A glass code disc has to turn with the tail of a servo motor's shaft, true and at a fixed height. Design what joins them.

Zero is the shaft's shoulder, 9.6 mm across; heights run toward the shaft's end at 7.2. The tail is 7.99 mm in diameter, with a flat 3.5 mm from the axis from 1.2 to the end.

The disc is 32 mm across and 1 thick, with an 11 mm bore. Its near face belongs at 6.2, because the reader's face is at 7.5 and wants a 0.3 gap. The disc is shifted sideways by about 0.1 mm until its tracks run true, then fixed for good.

A post of the light source stands 9.7 mm from the axis, and a circuit board lies at 9. Tools reach in from the side only. Speed is up to 5000 rpm, in clean, dry air. Yearly need: 100,000.

Height and squareness of the disc matter most, so the hub is turned from 6061-T6 bar with its bore, disc seat and pilot cut in one chucking. Its lower face rests on the shaft's shoulder, and the seat is 6.2 mm above.

The seat is 15 mm across and gives the glue a ring 2 mm wide under the glass. That diameter also stays 2.2 mm clear of the light source. The pilot is 10.7 mm in the disc's 11 mm bore: 0.15 a side, enough to shift the disc by its tracks before the glue is cured. It ends level with the disc.

One radial M3 hole at height 3 takes a set screw on the shaft's flat, where a key from the side can reach it. The wall there is 3.5 mm, so a 4 mm screw ends flush with the outside when it touches the flat.

CAD program (OpenSCAD, mm):

```openscad
// Encoder hub.

$fn = 96;

TAIL_D = 8;
HUB_D = 15;
HUB_L = 6.2;
SET_SCREW_AT = 3;
DISC_BORE = 11;
DISC_T = 1;
DISC_PILOT_D = DISC_BORE - 0.3;  // room to centre the disc by its tracks

module encoder_hub() {
    bore = TAIL_D / 2;
    r = HUB_D / 2;
    pilot = DISC_PILOT_D / 2;

    difference() {
        rotate_extrude()
            polygon([
                [bore, 0.3],
                [bore + 0.3, 0],
                [r - 0.3, 0],
                [r, 0.3],
                [r, HUB_L],
                [pilot, HUB_L],
                [pilot, HUB_L + DISC_T - 0.3],
                [pilot - 0.3, HUB_L + DISC_T],
                [bore, HUB_L + DISC_T]
            ]);
        translate([0, 0, SET_SCREW_AT])
            rotate([-90, 0, 0])
                cylinder(d = 3, h = HUB_D);
    }
}

encoder_hub();
```
